Please design the screwed seat for a small air valve that tells a wafer polisher whether its head holds a wafer.

The seat goes up into an M12 x 1 thread, 10.5 mm deep, in the head's aluminium base. At the mouth is a recess, 14.6 mm across and 1.2 mm deep, for an O-ring of 11.5 x 1.5. Heights are from the base's face, down being negative.

A 4 mm stem passes through and moves up 2.5 mm. It carries an 8 mm disc with an O-ring under it, 3.5 x 2, which must close on a flat at -4 mm. A 6 mm spring above the disc presses with 12 N.

Beside the seat a steel part begins 8.5 mm from the axis, between +2.5 and -3.5 mm. Below it, a plate comes up to -9.5 mm. Clean air, up to 45 kPa; 400 a year.

I turn the seat from 316L bar in one piece and passivate it. The important faces, the sealing flat and the bore, are then cut together and run true to each other.

The head is 16 mm across, so it covers the O-ring's recess and still clears the steel beside it by 0.5 mm. It reaches down 8 mm, 1.5 mm short of the rising plate. Of that, 4 mm is the floor under the sealing flat, which guides the stem.

The hole there is 4.5 mm, leaving 0.25 mm all round the stem: 3.3 mm² for air when the valve opens. The bore above is 8.5 mm, for the disc and the spring.

A neck 2 mm long ends the thread beside the head, so the head pulls down fully. The wall is only 1 mm there, so it wants a light torque. Two flats, 13 mm across and 3 mm high, take a thin spanner at the lower end.

The model, in CadQuery:

```python
"""Valve seat."""

import cadquery as cq

SEAT_R, SEAT_FLATS, SEAT_HEAD, SEAT_FLAT_H, SEAT_L, SEAT_NECK = 8, 13, 8, 3, 9, 2
SEAT_BORE_R, SEAT_NECK_R, SEAT_HOLE_R, SEAT_FLOOR = 4.25, 5.25, 2.25, 4

# Holds the wafer sensing valve in the base
seat = (
    cq.Workplane("XZ")
    .moveTo(SEAT_HOLE_R, -SEAT_HEAD)
    .lineTo(SEAT_R - 0.5, -SEAT_HEAD)
    .tangentArcPoint((SEAT_R, -SEAT_HEAD + 0.5), relative=False)
    .lineTo(SEAT_R, 0)
    .lineTo(SEAT_NECK_R, 0)
    .lineTo(SEAT_NECK_R, SEAT_NECK)
    .lineTo(6, SEAT_NECK)
    .lineTo(6, SEAT_L - 0.7)  # thread M12 x 1
    .lineTo(5.3, SEAT_L)
    .lineTo(SEAT_BORE_R, SEAT_L)
    .lineTo(SEAT_BORE_R, -SEAT_FLOOR)
    .lineTo(SEAT_HOLE_R, -SEAT_FLOOR)
    .close()
    .revolve(360, (0, 0), (0, 1))
)

flats = (
    cq.Workplane("XY", origin=(0, 0, -SEAT_HEAD))
    .pushPoints([(SEAT_FLATS, 0), (-SEAT_FLATS, 0)])
    .box(SEAT_FLATS, 2 * SEAT_R, 2 * SEAT_FLAT_H)
)

result = seat.cut(flats)
```
